- Last housing of a robot's wrist: it tilts, and carries the tool's roll reducer with the gears that drive it.
- Datum: wrist centre; x along the tool, y along the tilt axis.
- Tilt reducer: 172 mm case, bolted at y -96 by thirteen M6 of class 12.9 on 192 mm.
- Roll reducer: face at x 150, 118 mm case sunk 22 mm, twelve M6 of class 12.9 on 134 mm.
- Two 45 mm bearing cartridges lie parallel to y at x 0 and 90, flanges at y 70. Each turns a 94 mm wheel between y 82 and 98.
- From the second, mitre gears 43 mm across drive the roll reducer.
- A flat cover closes the wheels' room at y 103, on eight M5.
- The fixed wrist's head, 110 mm across, fills y -50 to 53. Its 88 mm neck must clear at ±125° tilt.
- Peak torques: 2.5 kN m tilt, 1.3 kN m roll.
- Grease-filled, IP54.
- 400 a year.

The housing has to reach round the wrist's head and hold gear rooms on two sides of it. Cores form such a shape cheaply, so it is sand-cast in ductile iron and bored from three sides.

It is a fork. One side is a 220 mm barrel round the tilt reducer; the other is a cheek with the wheels. The gaps to the head are 3 and 2 mm. The throat between them is cut back so that the neck passes at 125° either way. Flanks left as cast, with 6 mm of iron round the second cartridge's bore, would clear the neck by only 0.9 mm, and two raw faces can each stand 1 mm proud, so they might strike. So both flanks are milled 1 mm deeper, in a flat band 80 mm wide: that gives 1.8 mm, of which a proud neck takes 1 mm at most, and leaves 5 mm of iron round the bore.

The wheel room has a 49 mm radius at each shaft, 2 mm over the wheels, with 12 mm walls and a 15 mm floor for the first cartridge. A cored way leads from the second cartridge to the roll reducer.

Thirteen M6 screws at 16 kN hold 13 x 16 x 0.15 x 96 mm = 3.0 kN m by friction, above the tilt peak. Two M10 x 1 ports let grease in and out of the mitre room.

CAD program (CadQuery, mm):

```python
"""Tilting housing."""

import math
import cadquery as cq

STOCK = 3  # on machined faces of castings
LEAD = 0.5  # lead-in chamfer
RING_LEAD = (1.2, 2.1)  # lead-in of 30 degrees for an O-ring: wide and deep
PITCH = {3: 0.5, 4: 0.7, 5: 0.8, 6: 1, 8: 1.25, 10: 1.5, 12: 1.75, 16: 2, 20: 2.5}
POINT = math.tan(math.radians(31)) / 2  # a drill's point, in diameters
MODULE = 2


def polar(r, angle, centre=(0, 0)):
    return centre[0] + r * math.cos(math.radians(angle)), centre[1] + r * math.sin(math.radians(angle))


def circle_of(d, count, first=0, centre=(0, 0)):
    return [polar(d / 2, first + 360 * k / count, centre) for k in range(count)]


def side(y):
    """Sketches in x and z; depths count toward -y."""
    return cq.Workplane("XZ", origin=(0, y, 0))


def belt(y, r):
    """The outline round both wheels of the gear case."""
    return side(y).center(LAY_AT / 2, 0).slot2D(LAY_AT + 2 * r, 2 * r)


def box(x, half, high, r):
    """The outline of a rounded rectangle across the tool axis."""
    c = r * (1 - math.sqrt(0.5))
    return (
        cq.Workplane("YZ", origin=(x, 0, 0))
        .moveTo(-half, r - high)
        .threePointArc((c - half, c - high), (r - half, -high))
        .lineTo(half - r, -high)
        .threePointArc((half - c, c - high), (half, r - high))
        .lineTo(half, high - r)
        .threePointArc((half - c, high - c), (half - r, high))
        .lineTo(r - half, high)
        .threePointArc((c - half, high - c), (-half, high - r))
        .close()
        .val()
    )


def turn(wall, plane="XY", x=0):
    """Revolves a wall of (diameter, height) about y, or about x in the plane YX."""
    points = [(0, wall[0][1]), *[(d / 2, h) for d, h in wall], (0, wall[-1][1])]
    return cq.Workplane(plane, origin=(x, 0, 0)).polyline(points).close().revolve(360, (0, 0), (0, 1))


def ring_mouth(d, z, way):
    """The first two steps of a bore that an O-ring is pushed into; the bore runs from z toward way."""
    return [(d + 2 * RING_LEAD[0], z), (d, z + way * RING_LEAD[1])]


def drilled(plane, points, way, d, depth, mouth=()):
    """Tools for holes with a drill's point; mouth is a wider start, as (diameter, depth)."""
    wall = [(d, 0)]
    if mouth:
        wall = [(mouth[0], 0), mouth, (d, mouth[1])]
    profile = [(0, 0), *[(w / 2, z) for w, z in wall], (d / 2, depth), (0, depth + POINT * d)]
    tool = cq.Workplane("XZ").polyline(profile).close().revolve(360, (0, 0), (0, 1)).val()
    spots = [plane.toWorldCoords(p) for p in points]
    return cq.Compound.makeCompound([tool.moved(cq.Location(cq.Plane(spot, normal=way))) for spot in spots])


def tapped(plane, points, way, size, thread, depth=None, pitch=None):
    """Threads are plain, at their major diameter."""
    pitch = pitch or PITCH[size]
    return drilled(plane, points, way, round(size - pitch, 1), depth or thread + 3 * pitch, (size, thread))


def port(plane, points, way, depth):
    """Threads for screw plugs; a grease room has two, to fill it and to let the old grease out."""
    return tapped(plane, points, way, 10, 12, depth, pitch=1)


def zero_hole(plane, points, way):
    """One of two, a joint's either side, that take the pins of the mastering gauge when the joint stands at zero."""
    return drilled(plane, points, way, 6, 9)


def radial(frame, r, angle, z):
    """A plane that touches a cylinder about a frame's z, and the way in from it."""
    spot = frame.toWorldCoords((*polar(r, angle), z))
    out = spot - frame.toWorldCoords((0, 0, z))
    return cq.Plane(spot, normal=out), [(0, 0)], out * -1


J5_CASE_D = 172
J5_CASE_SPOTS = circle_of(192, 12, 10) + [polar(96, -5)]  # J5 has a thirteenth, so that its cover goes on one way only
J5_DOWEL, J5_CASE_DOWELS = 8, circle_of(192, 2, 55)
J6_FLANGE_D, J6_CASE_D = 148, 118
J6_CASE_SPOTS = circle_of(134, 12, 15)
J6_DOWEL, J6_CASE_DOWELS = 6, [(67, 0)]
DOWEL_SET = 9

HEAD_NEAR = -50
J5_FACE = -96
J5 = cq.Plane((0, J5_FACE, 0), (1, 0, 0), (0, 1, 0))
BARREL_IN, WRIST_D = -53, 220
CHEEK_IN, CHEEK_FLOOR, CHEEK_FACE, J6_FACE = 55, 70, 103, 150
CROSS_TEETH = 45  # two alike, on the cross shaft and the lay shaft
LAY_AT, CASE_R, CASE_WALL = MODULE * CROSS_TEETH, 49, 12
THROAT = [(-130, -140), (150, -140), (150, -74.5), (105.5, -74.5), (52, 0), (105.5, 74.5), (150, 74.5), (150, 140), (-130, 140)]  # room for the neck, as cast
FLANKS = [(50, -80), (113.2, -80), (55.7, 0), (113.2, 80), (50, 80)]  # milled flat, STOCK deeper than the cast throat, so that the neck clears them at 125 degrees; the nose between them stays raw
SHELL = [(58, 92, 30), (100, 88, 44), (124, 78, 64)]  # along the tool axis: half width and corner radius
CARTRIDGE_D = 45
CARTRIDGE_CIRCLE = circle_of(56, 3)
GEAR_COVER_SCREWS = [polar(CASE_R + 5.5, a + turn_by, (x, 0)) for x, turn_by in ((LAY_AT, 180), (0, 0)) for a in (145, 215, 285, 75)]  # the first also holds a clip for the tool's cables and air lines
J6 = cq.Plane((J6_FACE, 0, 0), (0, 0, 1), (1, 0, 0))
J6_SEAT_DEPTH, LAY_SEAT, MITRE_ROOM, J6_ZERO = 23, 11, 49, 330
PORT_DEPTH = (J6_FLANGE_D - MITRE_ROOM) / 2 + 2
X_IN, Y_IN, Y_OUT, Z_IN = (-1, 0, 0), (0, 1, 0), (0, -1, 0), (0, 0, -1)
CLAMPING_PLANE = cq.Plane((0, J5_FACE - STOCK, 0), (1, 0, 0), (0, 1, 0))
HAND_HOLES = dict(
    clamping=drilled(CLAMPING_PLANE, [polar(98, a) for a in (85, 145, 205, 295)], Y_IN, 8.5, BARREL_IN - J5_FACE + STOCK + 1),
    j5_case=tapped(J5, J5_CASE_SPOTS, Y_IN, 6, 18),
    j5_dowels=drilled(J5, J5_CASE_DOWELS, Y_IN, J5_DOWEL, DOWEL_SET + 1),
    j6_case=tapped(J6, J6_CASE_SPOTS, X_IN, 6, 12, 14),
    j6_dowel=drilled(J6, J6_CASE_DOWELS, X_IN, J6_DOWEL, DOWEL_SET + 1),
    cover=tapped(side(CHEEK_FACE).plane, GEAR_COVER_SCREWS, Y_OUT, 5, 14),
    cartridges=tapped(side(CHEEK_FLOOR).plane, CARTRIDGE_CIRCLE + [(x + LAY_AT, z) for x, z in CARTRIDGE_CIRCLE], Y_OUT, 5, 8.5, 10),
    j5_zero=zero_hole(cq.Plane((0, 0, WRIST_D / 2)), [(0, BARREL_IN - 22)], Z_IN),
    j6_zero=zero_hole(*radial(J6, J6_FLANGE_D / 2, J6_ZERO, -8)),
    inlet=port(*radial(J6, J6_FLANGE_D / 2, 180, -J6_SEAT_DEPTH - 10), PORT_DEPTH),
    outlet=port(*radial(J6, J6_FLANGE_D / 2, 0, -J6_SEAT_DEPTH - 10), PORT_DEPTH),
)


def hand_room():
    """The cored seats and the room for the last pair of mitre gears."""
    seat_d, core_d = J6_CASE_D - 2 * STOCK, CARTRIDGE_D - 2 * STOCK
    seat_x = J6_FACE - J6_SEAT_DEPTH + STOCK
    barrel_d = J5_CASE_D - 2 * STOCK
    lay = turn([(core_d, -16), (core_d, CHEEK_FACE)], x=LAY_AT).faces("<Y").edges().fillet(6)
    mitre = (
        turn([(MITRE_ROOM, LAY_AT + 4), (MITRE_ROOM, seat_x), (seat_d, seat_x), (seat_d, J6_FACE + STOCK + 1)], "YX")
        .faces("<X").edges().fillet(3)
    )
    return (
        turn([(barrel_d, J5_FACE - STOCK - 1), (barrel_d, HEAD_NEAR + 2)])
        .union(belt(CHEEK_FLOOR + STOCK, CASE_R - STOCK).extrude(CHEEK_FLOOR - CHEEK_FACE - 1))
        .union(turn([(core_d, CHEEK_IN - 1), (core_d, CHEEK_FACE)]))
        .union(lay)
        .union(mitre)
    )


def hand_outside():
    radius = J6_FLANGE_D / 2
    sections = [box(x, half, radius, r) for x, half, r in SHELL] + [box(138, radius, radius, radius - 2)]
    throat = (
        side(CHEEK_IN).polyline(THROAT).close().extrude(CHEEK_IN - BARREL_IN)
        .edges("|Y").filter(lambda e: abs(e.Center().x - 105.5) < 0.1).fillet(6)
        .edges("|Y").filter(lambda e: abs(e.Center().x - 52) < 0.1).fillet(39)
    )
    barrel = turn([(WRIST_D - 2, J5_FACE - STOCK), (WRIST_D, BARREL_IN)]).faces(">Y").edges().fillet(4)
    # the gear case has a draft of 1 degree
    case_r, case_top = CASE_R + CASE_WALL + 1, CHEEK_FACE + STOCK
    case_top_r = case_r - (case_top - CHEEK_IN) * math.tan(math.radians(1))
    gear_case = cq.Solid.makeLoft([belt(CHEEK_IN, case_r).val(), belt(case_top, case_top_r).val()], True)
    return (
        cq.Workplane(obj=cq.Solid.makeLoft(sections))
        .union(turn([(2 * radius - 0.4, 130), (2 * radius - 0.4, J6_FACE + STOCK)], "YX"))
        .cut(throat)
        .union(barrel)
        .union(cq.Workplane(obj=gear_case))
    )


hand = hand_outside().cut(hand_room())

# seats for the reducers' cases, with their faced lands
hand = hand.cut(turn([
    (WRIST_D + 2, J5_FACE - STOCK), (WRIST_D + 2, J5_FACE),
    *ring_mouth(J5_CASE_D, J5_FACE, 1), (J5_CASE_D, BARREL_IN),
]))
hand = hand.cut(turn([
    (J6_FLANGE_D + 2, J6_FACE + STOCK), (J6_FLANGE_D + 2, J6_FACE),
    *ring_mouth(J6_CASE_D, J6_FACE, -1), (J6_CASE_D, J6_FACE - J6_SEAT_DEPTH),
], "YX"))

hand = (
    hand.cut(side(40).polyline(FLANKS).close().extrude(80))  # the cutter keeps clear of the raw barrel and cheek
    .cut(belt(CHEEK_FACE, CASE_R + CASE_WALL + 2).extrude(-STOCK))
    .cut(belt(CHEEK_FLOOR, CASE_R).extrude(CHEEK_FLOOR - CHEEK_FACE))
)
for x, low in ((0, CHEEK_IN), (LAY_AT, LAY_SEAT)):
    mouth_d = CARTRIDGE_D + 2 * LEAD
    hand = hand.cut(turn([
        (CARTRIDGE_D, low), (CARTRIDGE_D, CHEEK_FLOOR - LEAD),
        (mouth_d, CHEEK_FLOOR), (mouth_d, CHEEK_FLOOR + 1),
    ], x=x))
for holes in HAND_HOLES.values():
    hand = hand.cut(cq.Workplane(obj=holes))

result = hand
```
